Each of a drone's four lift motors stands on a plate in a plastic pod. With the motor's axis as the centre, and y toward the boom:

- The motor's base is 40 mm across, with four M3 threads on a 25 mm circle, at 45° to y. Its shaft end needs a hole in the middle.
- The pod has a round opening of 68.2 mm. Inside is a flat ledge from 56 mm outward, and four bosses at x = ±19, y = ±19. M3 screws come up through the bosses and stand 4 mm above them.
- Three thick motor leads leave at the base toward +y and must drop into the pod.

The rotor pulls up with 62 N at most and twists with 1.4 N m. The motor runs hot, and its own four screws must stay tight. The plate is part of the flying weight. 600 a year.

Heat and clamp load decide against plastic here. A 4 mm plate of 6061-T6 spreads the motor's heat and keeps the motor's own screws tight, metal on metal. It is flat, so it is laser-cut; the motor holes are then drilled and the pod holes tapped.

The disc is 66 mm across, 1.1 mm clear of the opening all round, and rests on the ledge and bosses. Four 3.4 mm holes take the motor's screws. The four M3 threads at ±19 mm use the full 4 mm that the pod's screws offer. Each sees about 16 N from thrust, so no nuts are needed in a place nobody can reach.

Three scallops of 12 mm radius in the rim take out weight between the bosses. On the fourth side an 18 mm wide notch, open to the edge from y = 19, lets the leads down. A 12 mm hole clears the shaft.

The model, in CadQuery:

```python
"""Motor plate."""

import math
import cadquery as cq

LIFT_MOTOR_CIRCLE = 25
MOTOR_PLATE_D = 66
MOTOR_PLATE_T = 4
PLATE_SCREWS = (38, 38)


def corners(size):
    return [(i * size[0] / 2, j * size[1] / 2) for i in (1, -1) for j in (1, -1)]


def bolt_circle(diameter):
    return corners((diameter / math.sqrt(2),) * 2)


plate = (
    cq.Workplane("XY")
    .circle(MOTOR_PLATE_D / 2)
    .circle(6)
    .extrude(-MOTOR_PLATE_T)
    .faces(">Z")
    .workplane(origin=(0, 0, 0))
    .pushPoints(bolt_circle(LIFT_MOTOR_CIRCLE))
    .hole(2 * 1.7)
    .pushPoints(corners(PLATE_SCREWS))
    .hole(2 * 1.5)  # M3
    .polarArray(30, 180, 90, 3, fill=False)
    .circle(12)
    .cutThruAll()
)

notch = (
    cq.Workplane("XY")
    .box(18, 28, 4 * MOTOR_PLATE_T)
    .edges("|Z")
    .fillet(4)
    .translate((0, MOTOR_PLATE_D / 2, 0))
)

result = plate.cut(notch)
```
